Three joints of our robot use the same drive, and each needs a piece to join motor to reducer: 450 a year. Zero is the reducer's rim face, positive toward the motor.

The reducer has a spigot 188 across and 6 high, with an O-ring round it, and twelve clearance holes for M8 on a 204 circle, the first at 15°. Its three gears sweep a radius of 73 up to height 17, and their shafts end at 20. The motor's face must stand at 51, or its input gear, 36 across at the hub, won't mesh. The motor has a 130 square flange, a 110 spigot 5 high and four M8 screws on 145, at 45°. Liquid gasket seals its flange.

The space is full of grease, which must be filled with the motor in place. The joint sits in a 230 bore. The motor weighs 11 kg, often hangs level, and gives over 12 N m at its peak.

Both spigots have to run true to each other, so I want one stiff ring, turned all over. Cast iron in sand gives the stepped blank cheaply at 450 a year, and the holes are drilled in a jig.

The rim is 224 across and 14 thick, inside the 230 bore. Above it the body drops to 186, which leaves the M8 heads 2.5 mm free. The bores are 188.02 and 110.02, for close centring.

The gear chamber is 152 across and ends at height 24: 3 mm outside the gears and 4 above their shafts. The top is 27 thick, so the motor's tapped holes end blind and grease can't creep up the threads.

Two M6 ports on a 144 circle come up just beside the flats of the motor's flange. One takes grease while the other lets air out. On the two drives whose motors hang level, one port stands straight below the axis and the other straight above it, so that grease goes in at the bottom and air leaves at the top. Both hole circles would also take the ring a quarter turn round, but then both ports would lie at the height of the axis, and the air above them would stay trapped. So the fitter must bolt it on with a port at the top.

CAD program (CadQuery, mm):

```python
"""Motor adapter. The reducer's rim face, zero in the brief, is at z = 20 here; +z points to the motor."""

import math
import cadquery as cq

PITCHES = {6: 1, 8: 1.25}
CLEAR = {8: 9}


def chamfered(section):
    """The corners of a section; a third number breaks that corner."""
    out = []
    for k, p in enumerate(section):
        for q in (section[k - 1], section[(k + 1) % len(section)]) if len(p) > 2 else [None]:
            share = p[2] / math.dist(p[:2], q[:2]) if q else 0
            out.append(tuple(a + share * (b - a) for a, b in zip(p[:2], q or p)))
    return out


RV_SPIGOT = 188
RV_RIM = 20
ADAPTER_RIM, MOTOR_Z = 34, 71
MOTOR_SPIGOT = 110  # 130 mm servo flange: 110 spigot, four M8 on 145
ADAPTER = [(RV_SPIGOT / 2 + 0.01, RV_RIM, 0.8), (112, RV_RIM, 1), (112, ADAPTER_RIM, 1), (93, ADAPTER_RIM), (93, 54, 2), (85, 54), (85, MOTOR_Z, 2),
           (MOTOR_SPIGOT / 2 + 0.01, MOTOR_Z, 0.8), (MOTOR_SPIGOT / 2 + 0.01, 44), (76, 44), (76, 27), (RV_SPIGOT / 2 + 0.01, 27)]

piece = cq.Workplane("XZ").polyline(chamfered(ADAPTER)).close().revolve(360, (0, 0, 0), (0, 1, 0))

# reducer case bolts, through the rim
piece = piece.faces("<Z").workplane(origin=(0, 0, 0)).polarArray(204 / 2, 15, 360, 12).hole(CLEAR[8])

# motor bolts: blind M8 threads, 18 deep, with the tap drill running on below
motor_face = cq.Workplane("XY", origin=(0, 0, MOTOR_Z))
piece = piece.copyWorkplane(motor_face).polarArray(145 / 2, 45, 360, 4).hole(8, 18)
piece = piece.copyWorkplane(motor_face).polarArray(145 / 2, 45, 360, 4).hole(8 - PITCHES[8], 18 + 3 * PITCHES[8])

# grease ports, M6 at the top: beside the motor's flange; where the motor hangs level, y is up: the reducer is filled through the lower one, and the upper one lets the air out
piece = piece.copyWorkplane(motor_face).polarArray(144 / 2, 90, 360, 2).hole(6 - PITCHES[6], MOTOR_Z - 44)
piece = piece.copyWorkplane(motor_face).polarArray(144 / 2, 90, 360, 2).hole(6, 10)

result = piece
```
